A 7 kV strip in a plastic lid must be shut off from the electronics behind it, and the same part carries these while they are wired outside the case, because the short high-voltage lead has no slack. From the bar's middle, emitter face and mid-plane, the lid has a seat 301.8 mm long and 16 mm wide, 17 mm back, with a groove 2 mm wide, 2.2 mm at its ends, and 3 mm deep round the strip, 299.4 by 13.6 mm outside, and two 2 mm pins 0.7 mm proud at −109 and 71 mm; the 2.6 mm silicone-insulated lead meets the strip at 134 mm; a 1.6 mm board runs from −140 to 10 mm, its edge 22 mm back and 3.2 mm toward the panel; a 60 g module, 23.5 mm back, has 2.8 mm holes, 3.5 mm deep, at 37 and 107 mm; and a hatch hook catches at 145 mm, 23 mm back and 3 mm from the mid-plane, away from the panel. The module may reach about 70 °C, plastic must be V-0, and 10,000 are needed yearly.

One moulding in PC-ABS V0 insulates the strip and serves as the wiring frame, so the lead can be soldered and sealed in the open.

- **Plate:** 1.8 mm thick. Pockets over the lid's pins leave 1 mm, so the average field through it is at most 7 kV/mm, to be proved by a high-voltage test.
- **Tongue:** 1.7 mm thick and 2.85 mm deep, it leaves 0.15 mm for epoxy in the lid's groove, 0.25 mm at its ends. The joint runs right round the strip and closes the way out.
- **Chimney:** its 5.6 mm bore leaves 1.5 mm of epoxy round the lead at the bottom. It narrows by 0.3 mm over its 9 mm height, so a pull on the lead wedges the seal. The lead's silicone must be primed first, or the epoxy won't grip it.
- **Board:** two forks with 1.8 mm slots, flared at the top, take its edge. A stop at each end keeps it from sliding.
- **Module:** two ribs end 0.2 mm short of it, which leaves room for adhesive, and their pegs go 3 mm into its holes.
- **Hatch catch:** a small upright rib.

The model, in FreeCAD:

```python
"""Partition. Traps the strip and shuts the high-voltage room off; the glue round its tongue also beds the strip's edges.

x runs along the bar from its middle, y from its mid-plane away from the panel, z from the emitter face to the back.
"""

import math

import FreeCAD as App
import Part
from FreeCAD import Vector

DRAFT = 1
WALL = 2
PLAY = 0.1
SNAP_PLAY = 0.2
GATE_ROOM = 0.5
BACK = 45.5
ROOM_BACK = BACK - WALL
HOOK_X = 145
HOOK_W = 8
CATCH_Z = -3
CATCH_YS = (23, 42)
RIB = 1.2
BOARD_X, BOARD_Y, BOARD_Z, BOARD_T = (-140, 10), (22, 43.3), 2.4, 1.6
GUIDES = (-118, -90, -41.5, -2)
GUIDE_T = 1.4
GUIDE_FRONT = 23
FORKS = (GUIDES[0] - 4, GUIDES[-1] - 4)
FORK_TOP = 26.5
MODULE_X, MODULE = 72, (96, 20, 15)
PEGS, PEG_D, PEG_L = (-35, 35), 2.6, 3
MANIFOLD_END = 152
LID_HALF = 9.2
LID_TOP = 14
LID_RIM = 17
PARTITION_T = 1.8
PARTITION_TOP = LID_RIM + PARTITION_T
PARTITION_HALF = 8
LIVE_SEAM = (4.8, 6.8)
BOND = 0.15
LID_RUN = MANIFOLD_END - LID_HALF
STRIP_PINS = (-109, 71)
PIN_D = 2
LEAD_X = 134
CHIMNEY_BORE = 5.6
CHIMNEY_D = 8.6
CHIMNEY_TOP = 26

SLOPE = math.tan(math.radians(DRAFT))
UP = Vector(0, 0, 1)


def mirrored(half):
    """A whole outline from its upper half."""
    return half + [(u, -v) for u, v in reversed(half) if v]


def rounded(a, b, r, z):
    """A level rectangle with round corners, from its half length and half width."""
    u, v = a - r, b - r
    return Part.Wire([
        Part.makeCircle(r, Vector(u, v, z), UP, 0, 90),
        Part.makeLine(Vector(u, b, z), Vector(-u, b, z)),
        Part.makeCircle(r, Vector(-u, v, z), UP, 90, 180),
        Part.makeLine(Vector(-a, v, z), Vector(-a, -v, z)),
        Part.makeCircle(r, Vector(-u, -v, z), UP, 180, 270),
        Part.makeLine(Vector(-u, -b, z), Vector(u, -b, z)),
        Part.makeCircle(r, Vector(u, -v, z), UP, 270, 360),
        Part.makeLine(Vector(a, -v, z), Vector(a, v, z)),
    ])


def oblong(run, half, z, end, slope=SLOPE):
    """One of the outlines that run round the strip, one inside the other, drafted from z to end."""
    r = max(half - 3.5, 1)
    inset = abs(end - z) * slope
    return Part.makeLoft([
        rounded(run + half, half, r, z),
        rounded(run + half - inset, half - inset, r - inset, end),
    ], True, True)


def seam(run, halves, gap, z, end):
    """The tongue for the lid's groove round the strip, less the gap for glue."""
    outer = oblong(run, halves[1] - gap, z, end)
    return outer.cut(oblong(run, halves[0] + gap, z, end, -SLOPE))


def block(x, y, length, width, top):
    """A drafted block on the partition, centred at x and y."""
    wires = []
    for z in (PARTITION_TOP, top):
        inset = (z - PARTITION_TOP) * SLOPE
        a, b = length / 2 - inset, width / 2 - inset
        wires.append(Part.makePolygon([
            Vector(x - a, y - b, z),
            Vector(x + a, y - b, z),
            Vector(x + a, y + b, z),
            Vector(x - a, y + b, z),
            Vector(x - a, y - b, z),
        ]))
    return Part.makeLoft(wires, True, True)


def pin(x, d, z, top):
    """A drafted round pin at x."""
    return Part.makeCone(d / 2, d / 2 - (top - z) * SLOPE, top - z, Vector(x, 0, z))


def pin_slot(x, length, width, depth):
    """A slot along the bar, up from the partition's underside."""
    r, u = width / 2, (length - width) / 2
    wire = Part.Wire([
        Part.makeCircle(r, Vector(x - u, 0, LID_RIM), UP, 90, 270),
        Part.makeLine(Vector(x - u, -r, LID_RIM), Vector(x + u, -r, LID_RIM)),
        Part.makeCircle(r, Vector(x + u, 0, LID_RIM), UP, -90, 90),
        Part.makeLine(Vector(x + u, r, LID_RIM), Vector(x - u, r, LID_RIM)),
    ])
    return Part.Face(wire).extrude(Vector(0, 0, depth))


plate = oblong(LID_RUN - GATE_ROOM, PARTITION_HALF - BOND, LID_RIM, PARTITION_TOP)
plate = plate.fuse(seam(LID_RUN, LIVE_SEAM, BOND, LID_RIM, LID_TOP + BOND))
for x in STRIP_PINS:
    plate = plate.cut(pin_slot(x, PIN_D + 0.8, PIN_D + PLAY, 0.8))

# Board and module are wired on the partition: two forks take the board's edge, two ribs with pegs the module
pegs, module_front = [MODULE_X + x for x in PEGS], ROOM_BACK - MODULE[1]
for xs, thickness, top in ((FORKS, GUIDE_T, FORK_TOP), (pegs, RIB, module_front - SNAP_PLAY)):
    plate = plate.fuse([block(x, 0, thickness, 2 * LIVE_SEAM[1], top) for x in xs])
slot, middle = BOARD_T / 2 + PLAY, -BOARD_Z - BOARD_T / 2
outline = mirrored([(BOARD_Y[0], slot), (FORK_TOP - 1, slot + 0.05), (FORK_TOP, slot + 0.6)])
points = [Vector(BOARD_X[0], middle + y, z) for z, y in outline]
board = Part.Face(Part.makePolygon(points + points[:1]))
plate = plate.cut(board.extrude(Vector(BOARD_X[1] - BOARD_X[0], 0, 0)))
plate = plate.fuse([pin(x, PEG_D, PARTITION_TOP, module_front + PEG_L) for x in pegs])

# A stop at each end of the board, catch for the hatch, chimney for the lead
stops = [
    block(x + way * (PLAY + RIB / 2), middle, RIB, 2 * BOARD_T, GUIDE_FRONT - SNAP_PLAY)
    for x, way in zip(BOARD_X, (-1, 1))
]
catch = block(HOOK_X, -CATCH_Z - RIB / 2, HOOK_W + 2, RIB, CATCH_YS[0])
plate = plate.fuse(stops + [catch, pin(LEAD_X, CHIMNEY_D, LID_RIM, CHIMNEY_TOP)])
plate = plate.cut(pin(LEAD_X, CHIMNEY_BORE, LID_RIM, CHIMNEY_TOP))

result = plate.removeSplitter()
Part.show(result)
```
